A carriage slides up and down a round column and carries a robot arm in front. This part is its lower guide block. Datum: the column's axis, x to the side, y to the rear, heights from the block's lower face.

- It holds a bronze bush, 161.9 mm outside and 40 mm long, whose flange lies under the block with four M5 screws on a 174 mm circle, at 45° to the axes.
- A key on the column's rear, 20 mm wide, reaches out to y = 86.5 and must pass freely.
- Side plates lie against x = ±108, each with M8 screws at y = -62 and -8, 20 mm up.
- A 12 mm front plate lies against y = -88, with M10 screws at x = ±90, 14 mm up.
- A lifting screw passes behind; stay ahead of y = 115.
- The column presses forward on the bush with up to 9.4 kN.
- Five a year.

Everything here is fixed around one bore, so I mill the block from 40 mm plate in 6061-T6, as deep as the bush is long. Five a year don't pay for a casting pattern. The outline and bore are cut in two set-ups, and the tapped holes in the edges are drilled in a jig.

The bore is 162 mm, with a lead-in for the bush. A slot 28 mm wide runs out to y = 90, so the key clears by 4 mm on each side and 3.5 mm at its crest. Behind it 12 mm of metal close the ring.

In front only 7 mm remain between bore and face. That is enough because the front plate lies flat against it and takes the 9.4 kN directly. The sides are 27 mm thick at their thinnest, which leaves room for M8 threads 15 mm deep. Toward the rear the block narrows, since only two of the bush's screws sit there, and ends at y = 102, clear of the lifting screw.

CAD program (CadQuery, mm):

```python
"""Carriage bottom. Heights here count from the floor under the robot: the block's lower face is at z = 750."""

import cadquery as cq

PITCH = {5: 0.8, 8: 1.25, 10: 1.5}
LEAD_IN = 0.5
COLUMN_D = 150
KEY_W = 20
KEY_T = 12
CARRIAGE_HALF = 108
CARRIAGE_FRONT = -88
LOW_BLOCK_Z = (750, 790)
BUSH_OD = 162
BUSH_SCREWS_D = 174
CARRIAGE_SCREWS = [(-62, 0), (-8, 0)]
CARRIAGE_SCREWS_Z = 770
FLANGE_SCREWS = [(-90, 0), (90, 0)]
FLANGE_SCREWS_Z = 764


def tapped(places, size, depth):
    """Tools for tapped holes that go down from the points of a workplane."""
    core, end = round(size - PITCH[size] + 0.01, 1), depth + 3 * PITCH[size]
    drill = (
        cq.Workplane("XZ")
        .polyline([
            (0, 0),
            (size / 2, 0),
            (size / 2, -depth),
            (core / 2, -depth),
            (core / 2, -end),
            (0, -end - 0.3 * core),
        ])
        .close()
        .revolve(360, (0, 0), (0, 1))
        .val()
    )
    return places.eachpoint(lambda loc: drill.moved(loc), True)


def make_carriage_bottom():
    bottom, top = LOW_BLOCK_Z
    height = top - bottom

    block = (
        cq.Workplane("XY", origin=(0, 0, bottom))
        .polyline([
            (CARRIAGE_HALF, CARRIAGE_FRONT),
            (CARRIAGE_HALF, 20),
            (60, 102),
            (-60, 102),
            (-CARRIAGE_HALF, 20),
            (-CARRIAGE_HALF, CARRIAGE_FRONT),
        ])
        .close()
        .extrude(height)
    )
    block = block.edges("|Z").edges(">>Y[1]").fillet(10)
    block = block.edges("|Z").edges(">Y").fillet(40)

    # bore for the bush, with a lead-in at the lower face
    block = (
        block.faces("<Z")
        .workplane(origin=(0, 0, bottom))
        .cskHole(BUSH_OD, BUSH_OD + 2 * LEAD_IN, 90)
    )

    # room for the key
    key_start, key_end = 60, COLUMN_D / 2 + KEY_T + 3
    key_room = (
        cq.Workplane("XY", origin=(0, (key_start + key_end) / 2, bottom))
        .rect(KEY_W + 8, key_end - key_start)
        .extrude(height)
        .edges("|Z")
        .fillet(6)
    )
    block = block.cut(key_room)

    # bush screws
    below = cq.Workplane(cq.Plane((0, 0, bottom), (1, 0, 0), (0, 0, -1)))
    block = block.cut(tapped(below.polarArray(BUSH_SCREWS_D / 2, 45, 360, 4), 5, 12))

    # carriage screws, on both sides
    for side in (1, -1):
        face = cq.Workplane(
            cq.Plane((side * CARRIAGE_HALF, 0, CARRIAGE_SCREWS_Z), (0, 1, 0), (side, 0, 0))
        )
        block = block.cut(tapped(face.pushPoints(CARRIAGE_SCREWS), 8, 15))

    # flange screws
    front = cq.Workplane("XZ", origin=(0, CARRIAGE_FRONT, FLANGE_SCREWS_Z))
    return block.cut(tapped(front.pushPoints(FLANGE_SCREWS), 10, 15))


result = make_carriage_bottom()
```
